- Job: moving front of a bench lift; carries tilting head, controls and grip.
- Datum: tilt axis at the front pad; x right, y forward, z up.
- Trunnion: Ø61.92 for 18 mm, then Ø58.92, back to y -94.
- Tilt bolt: M6, 6 mm square neck, radius 98, from 32° left of straight down to 3° right.
- Carriage face: y -17; M5 at x -89/-38, z -31.75/-71.75; 5 mm dowels at (-89, -51.75), (-52, -31.75).
- Fixed column passes the floor: x -136 to 13, y -112.5 to -14.
- Rear cover: rim at y -94, x -150 to 20, z -254 to 156, plus Ø86 round the axis; held by M4 spacers that start at (-142.5, -13, 147.5), (12.5, -13, 147.5) and (-142.5, -38, -244).
- Protective earth (230 V inside): four M4 ring terminals on bare metal at y -15, x 1, z 86/72/58/44.
- Display 62 x 44 at (-52, 103), its board on M2.5 at x -86/-18, z 70.5/135.5, y -12.6; switch 13 x 19.4 at (0, 103); dial bush Ø7 at (-113, 100).
- Grip: y 20; M5 at x -50/-9, z -237; takes 150 N down, 113 mm ahead.
- Depth-stop bolt: M6 at (-32, -205); clamps a 24 x 3 strip that drops up to 90 mm through the floor and takes 250 N up.
- Solvent wiping; 4,000 yearly.

This shell combines a large cover with accurate seats for a pivot and a slide. At 4,000 a year die casting suits that shape, so it is cast in A380 with 3 mm walls, then machined and powder coated. The pivot seats, carriage bosses, dowel holes, threads and earth bosses are masked: even 0.06 mm of powder on each side would take 0.12 mm from the pivot bore, more than its play, and the earth terminals need bare metal.

The shell is open at the back, and its walls lean by 1° so that the core draws out. The tilt slot tapers from 7 mm in front to 6.5 mm inside, so it needs no milling.

The pivot bore is cast at least 0.6 mm under size at both ends and finished there, over 20 mm each, to 62 and 59 mm, which leaves 0.08 mm of play on the trunnion. The step follows the trunnion's two diameters.

Bosses reach back from the front wall to the carriage face. Ribs 2 mm thick tie them together, because the load of head and grip passes there. The two dowel holes are reamed 0.03 mm over size, so the shell slips onto its pins.

A block at the bottom brings the wall forward to the grip's face. Inside it, a hollow boss gives the depth stop a firm seat.

The part in FreeCAD (millimetres):

```python
"""Housing. The brief's datum, the tilt axis at the front pad, lies at x 65, y 118, z 420 here; the axes point the same way."""

import FreeCAD as App
import Part
from FreeCAD import Vector
from math import cos, hypot, radians, sin, sqrt, tan

WALL = 3
PITCH = {2.5: 0.45, 3: 0.5, 4: 0.7, 5: 0.8, 6: 1, 8: 1.25}  # ISO metric coarse
DOWEL_PLAY = 0.03  # dowels are tight in one piece and slip into the other
COLUMN_LEFT = -71
COLUMN_RIGHT = 78
COLUMN_FRONT = 104
COLUMN_GAP = 2.5
CARRIAGE_BOTTOM = 339.5
CARRIAGE_L = 57.5
CARRIAGE_FRONT = 101
CARRIAGE_MID = CARRIAGE_BOTTOM + CARRIAGE_L / 2
CARRIAGE_SCREWS = [(x, CARRIAGE_MID + dz) for x in (-24, 27) for dz in (-20, 20)]
CARRIAGE_DOWELS = [(-24, CARRIAGE_MID), (13, CARRIAGE_MID + 20)]
WIDTH, BOTTOM, TOP, SEAM, FACE = 170, 166, 576, 24, 116
INSIDE = FACE - WALL
BEVEL_BACK, BEVEL_X, CONSOLE = 86, -48, 474
BLOCK_LEFT, BLOCK_RIGHT, BLOCK_BOTTOM, BLOCK_TOP, BLOCK_ROOT, BLOCK_FACE = 3, 71, 170, 264, 284, 138
PIVOT_X, PIVOT_Z, PAD_FACE = 65, 420, 118
DISC_D = 160
DISC_T = 5
SEAT_FRONT, SEAT_BACK, SEAT_L = 62, 59, 20  # the trunnion's two seats
COVER_SCREWS = [(-77.5, 567.5), (77.5, 567.5), (-77.5, 176)]
COVER_SEAT, SPACER_LENGTHS = 5, (100, 100, 75)
SPACER_FEET = [(x, COVER_SEAT + length, z) for (x, z), length in zip(COVER_SCREWS, SPACER_LENGTHS)]
DISPLAY, WINDOW, DISPLAY_DEPTH = (13, 523), (62, 44), 7.6
PANE, PANE_T = (70, 52), 1
DISPLAY_SCREWS = [(DISPLAY[0] + 34 * i, DISPLAY[1] + 32.5 * k) for i in (-1, 1) for k in (-1, 1)]
SWITCH, DIAL, ROCKER_CUT = (65, 523), (-48, 520), (19.4, 13)
EARTH_Y, EARTH_BOSSES = INSIDE - 10, [(66, 506 - 14 * i) for i in range(4)]  # faced and left bare; one for each wire
RIB_Y, (RIB_LOW, RIB_HIGH) = CARRIAGE_FRONT + 3, [z for _, z in CARRIAGE_SCREWS[:2]]  # ribs round the carriage's bosses
HOUSING_RIBS = [*[(x, RIB_LOW + 60, 2, 120) for x, _ in CARRIAGE_SCREWS[::2]], (0, RIB_HIGH, WIDTH, 2), (CARRIAGE_SCREWS[-1][0] + 30, RIB_LOW, 60, 2)]
STOP_X = 33
STOP_Z = 215
STOP_W, STOP_T, SLOT_W, NECK = 24, 3, 6.5, 6
SLOT_OVER = NECK / 2 - sqrt(SLOT_W**2 - NECK**2) / 2  # a slot's round end meets the corners of the bolt's square neck
STOP_SEAT = INSIDE - 0.5
HANDLE_SCREWS, HANDLE_LEAD, LEAD_HOLE = [(15, 183), (56, 183)], (38, 179), 7
TILT = 20
TILT_RANGE = (-20, 15)
CLAMP_R, CLAMP_ANGLE = 98, 32


def outline(y, *pieces):
    """A closed wire on the upright plane at y: lines through two points (x, z) and arcs through three."""
    edges = []
    for piece in pieces:
        points = [Vector(x, y, z) for x, z in piece]
        curve = Part.Arc(*points) if len(points) == 3 else Part.LineSegment(*points)
        edges.append(curve.toShape())
    return Part.Wire(edges)


def rectangle(y, x0, x1, z0, z1, r):
    """The outline at y of a rectangle with corner radius r."""
    if not r:
        return outline(y, [(x0, z0), (x1, z0)], [(x1, z0), (x1, z1)], [(x1, z1), (x0, z1)], [(x0, z1), (x0, z0)])
    k = r * (1 - sqrt(0.5))
    return outline(
        y,
        [(x0 + r, z0), (x1 - r, z0)],
        [(x1 - r, z0), (x1 - k, z0 + k), (x1, z0 + r)],
        [(x1, z0 + r), (x1, z1 - r)],
        [(x1, z1 - r), (x1 - k, z1 - k), (x1 - r, z1)],
        [(x1 - r, z1), (x0 + r, z1)],
        [(x0 + r, z1), (x0 + k, z1 - k), (x0, z1 - r)],
        [(x0, z1 - r), (x0, z0 + r)],
        [(x0, z0 + r), (x0 + k, z0 + k), (x0 + r, z0)],
    )


def post(place, y0, y1, d, draft=0):
    """A round from y0, where it is d across, that widens toward y1 by draft degrees."""
    start, way = Vector(place[0], y0, place[1]), Vector(0, y1 - y0, 0)
    if not draft:
        return Part.makeCylinder(d / 2, way.Length, start, way)
    return Part.makeCone(d / 2, d / 2 + way.Length * tan(radians(draft)), way.Length, start, way)


def frustum(*rows):
    """A block along y through two rows (y, left, right, bottom, top, corner radius)."""
    return Part.makeLoft([rectangle(*row) for row in rows], True, True)


def rib(place, w, h, y0, y1, draft, r=0):
    """A block from y0, where it is w by h, that widens toward y1 by draft degrees."""
    x, z = place
    rows = []
    for y, g in ((y0, 0), (y1, abs(y1 - y0) * tan(radians(draft)))):
        rows.append((y, x - w / 2 - g, x + w / 2 + g, z - h / 2 - g, z + h / 2 + g, r + g if r else 0))
    return frustum(*rows)


def pocket(place, w, h, r, depth):
    """A rectangular tool that goes depth into the front face."""
    x, z = place
    return Part.Face(rectangle(FACE, x - w / 2, x + w / 2, z - h / 2, z + h / 2, r)).extrude(Vector(0, -depth, 0))


def round_front(solid, y, r):
    """Fillets the edges of the solid's front face at y."""
    return solid.makeFillet(r, [e for e in solid.Edges if e.CenterOfMass.y > y - 0.01])


def bore(at, *section):
    """A drill along y from at, through the points (radius, depth) of its section."""
    x, y, z = at
    end_r, end = section[-1]
    points = [Vector(x + r, y + depth, z) for r, depth in [(0, 0), *section, (0, end + 0.6 * end_r)]]
    return Part.Face(Part.makePolygon(points + points[:1])).revolve(Vector(x, y, z), Vector(0, 1, 0), 360)


def tapped(at, m, length):
    r = round((m - PITCH[m]) * 20) / 20 / 2
    return bore(at, (m / 2, 0), (m / 2, length), (r, length), (r, length + 2 * PITCH[m]))


def tilt_slot(y, width, over):
    """The outline at y of an arc below the pivot that the clamp bolt sweeps, over mm longer at each end."""
    start = radians(270 + TILT - CLAMP_ANGLE + TILT_RANGE[0]) - over / CLAMP_R
    end = radians(270 + TILT - CLAMP_ANGLE + TILT_RANGE[1]) + over / CLAMP_R
    middle = (start + end) / 2
    inner, outer = CLAMP_R - width / 2, CLAMP_R + width / 2

    def at(r, angle, ahead=0):
        return PIVOT_X + r * cos(angle) - ahead * sin(angle), PIVOT_Z + r * sin(angle) + ahead * cos(angle)

    return outline(
        y,
        [at(outer, start), at(outer, middle), at(outer, end)],
        [at(outer, end), at(CLAMP_R, end, width / 2), at(inner, end)],
        [at(inner, end), at(inner, middle), at(inner, start)],
        [at(inner, start), at(CLAMP_R, start, -width / 2), at(outer, start)],
    )


def housing_body(inset):
    i, lean = inset, (FACE - SEAM) * tan(radians(1))
    x, r = WIDTH / 2 - i, max(4.5 - i, 2)
    slope = (BEVEL_X + WIDTH / 2) / (FACE - BEVEL_BACK)
    shift = i * hypot(1, slope)
    body = frustum((SEAM, -x, x, BOTTOM + i, TOP - i, r), (FACE - i, lean - x, x - lean, BOTTOM + i + lean, TOP - i - lean, r))
    body = round_front(body, FACE - i, max(3 - i, 1))
    body = body.cut(frustum((BEVEL_BACK - 10, -WIDTH, -WIDTH / 2 - 10 * slope + shift, 0, CONSOLE + i - 1, 0),
                            (FACE + 10, -WIDTH, BEVEL_X + 10 * slope + shift, 0, CONSOLE + i + 1, 0)))
    block = frustum((INSIDE - 1, BLOCK_LEFT - 1 + i, BLOCK_RIGHT + 1 - i, BLOCK_BOTTOM - 1 + i, BLOCK_ROOT + 3 - 1.4 * i, r),
                    (BLOCK_FACE - i, BLOCK_LEFT + i, BLOCK_RIGHT - i, BLOCK_BOTTOM + i, BLOCK_TOP - 0.4 * i, r))
    block = round_front(block, BLOCK_FACE - i, 1)
    return body.fuse(block).removeSplitter()


HOUSING_HOLES = [*[tapped(p, 4, 7.2) for p in SPACER_FEET], *[tapped((x, CARRIAGE_FRONT, z), 5, 10.5) for x, z in CARRIAGE_SCREWS],
                 *[tapped((x, INSIDE - DISPLAY_DEPTH, z), 2.5, 6) for x, z in DISPLAY_SCREWS], *[tapped((x, EARTH_Y, z), 4, 8) for x, z in EARTH_BOSSES],
                 *[bore((x, CARRIAGE_FRONT, z), ((5 + DOWEL_PLAY) / 2, 0), ((5 + DOWEL_PLAY) / 2, 9)) for x, z in CARRIAGE_DOWELS]]
PIVOT = (PIVOT_X, PIVOT_Z)


def pivot_core():
    return [post(PIVOT, PAD_FACE, SEAM + SEAT_L, SEAT_FRONT - 0.6, -0.7), post(PIVOT, SEAM + SEAT_L, SEAM, SEAT_BACK - 0.6, -0.7)]


def corner_block(x, y, z, reach):
    """A boss from y that fills the corner round a cover screw, to reach beyond the screw."""
    place = (x + (10 - reach) * x / abs(x), z + (10 - reach) * (1 if z > PIVOT_Z else -1))
    return rib(place, 20, 20, y, y + 20, 3, reach - 0.1)


def slot_core():
    width = SLOT_W + 0.5
    narrow = width - 2 * (PAD_FACE - INSIDE) * tan(radians(2.9))
    return Part.makeLoft([tilt_slot(PAD_FACE, width, SLOT_OVER), tilt_slot(INSIDE, narrow, SLOT_OVER)], True, True)


def housing_bosses():
    bosses = [corner_block(x, y, z, 4) for x, y, z in SPACER_FEET]
    cores = [post((x, z), y, y + 7, 2.9, -2) for x, y, z in SPACER_FEET]
    bosses += [rib((x, z), w, h, RIB_Y, FACE, 3) for x, z, w, h in HOUSING_RIBS]
    bosses += [post(p, CARRIAGE_FRONT, FACE, 10, 3) for p in CARRIAGE_SCREWS + CARRIAGE_DOWELS]
    cores += [post(p, CARRIAGE_FRONT, INSIDE - 2, 3.7, -2) for p in CARRIAGE_SCREWS]
    cores += [post(p, CARRIAGE_FRONT, INSIDE - 3, 4.2, -2) for p in CARRIAGE_DOWELS]
    bosses += [post(p, INSIDE - DISPLAY_DEPTH, FACE, 5.5, 3) for p in DISPLAY_SCREWS]
    bosses += [post(p, EARTH_Y, FACE, 8.5, 3) for p in EARTH_BOSSES]
    bosses.append(post((STOP_X, STOP_Z), STOP_SEAT, BLOCK_FACE, 14, 1.5))  # the depth stop is clamped on this boss, between two ribs
    cores.append(post((STOP_X, STOP_Z), STOP_SEAT, BLOCK_FACE - WALL, 9.2, -1.5))
    for side in (-1, 1):
        bosses.append(rib((STOP_X + side * (STOP_W + 3.2) / 2, STOP_Z + 26), 2, 30, STOP_SEAT - STOP_T, BLOCK_FACE, 2))
    return post(PIVOT, SEAM, FACE, SEAT_BACK + 6, 1).multiFuse(bosses).cut(cores)


def column_opening():
    """The opening round the column, with a notch for the depth stop."""
    left, right, ahead = COLUMN_LEFT - COLUMN_GAP, COLUMN_RIGHT + COLUMN_GAP, COLUMN_FRONT + COLUMN_GAP
    column = [(left - 1.4, 0), (right + 1.5, 0), (right, 85), (57, ahead), (-43, ahead), (left, 79)]
    wide = (STOP_W + 2) / 2
    narrow = wide - 8 / tan(radians(87))
    notch = [(STOP_X - wide, INSIDE - 8), (STOP_X + wide, INSIDE - 8), (STOP_X + narrow, INSIDE), (STOP_X - narrow, INSIDE)]
    tools = []
    for corners in (column, notch):
        points = [Vector(x, y, BOTTOM - 1) for x, y in corners]
        tools.append(Part.Face(Part.makePolygon(points + points[:1])).extrude(Vector(0, 0, 8)))
    return tools


def speed_scale():
    x, z = DIAL
    near, far = x + 20.5 - 1, x + 20.5 + 1
    mark = Part.Face(outline(
        FACE,
        [(near, z - 0.5), (far, z - 0.5)],
        [(far, z - 0.5), (far + 0.5, z), (far, z + 0.5)],
        [(far, z + 0.5), (near, z + 0.5)],
        [(near, z + 0.5), (near - 0.5, z), (near, z - 0.5)],
    )).extrude(Vector(0, -0.4, 0))
    return [mark.rotated(Vector(x, FACE, z), Vector(0, -1, 0), -60 + 30 * i) for i in range(11)]


def housing_casting():
    disc = post(PIVOT, SEAM + DISC_T, SEAM, DISC_D - 2 * DISC_T * tan(radians(3)), 3)
    disc = round_front(disc, SEAM + DISC_T, 2)
    pad = Part.makeLoft([tilt_slot(PAD_FACE, 17, 0), tilt_slot(PAD_FACE - WALL, 17 + 2 * WALL * tan(radians(5)), 0)], True, True)
    housing = housing_body(0).fuse(disc)
    housing = housing.fuse(post(PIVOT, SEAM, PAD_FACE, SEAT_BACK + 11.6, -0.7))
    housing = housing.fuse(pad).removeSplitter()
    housing = housing.cut(housing_body(WALL).cut(housing_bosses()))
    housing = housing.cut([*pivot_core(), slot_core()])
    housing = housing.cut(column_opening())
    housing = housing.cut([
        pocket(DISPLAY, *WINDOW, 1, WALL),
        pocket(SWITCH, *ROCKER_CUT[::-1], 0.8, WALL),
        post(DIAL, FACE, INSIDE, 2 * 3.65),
        post((DIAL[0] + 7.8, DIAL[1]), FACE, INSIDE, 2 * 1.5),
    ])
    housing = housing.cut(pocket(DISPLAY, PANE[0] + 0.6, PANE[1] + 0.6, 1.8, PANE_T))
    housing = housing.cut(speed_scale())
    return housing.cut([
        post((STOP_X, STOP_Z), BLOCK_FACE, BLOCK_FACE - WALL, SLOT_W),
        *[post(p, BLOCK_FACE, BLOCK_FACE - WALL, 2 * 2.75) for p in HANDLE_SCREWS],
        post(HANDLE_LEAD, BLOCK_FACE, BLOCK_FACE - WALL, LEAD_HOLE),
    ])


housing = housing_casting()
housing = housing.cut([post(PIVOT, PAD_FACE, SEAM, SEAT_BACK), post(PIVOT, PAD_FACE, PAD_FACE - SEAT_L, SEAT_FRONT)])
housing = housing.cut(HOUSING_HOLES)

result = housing.removeSplitter()
Part.show(result)
```
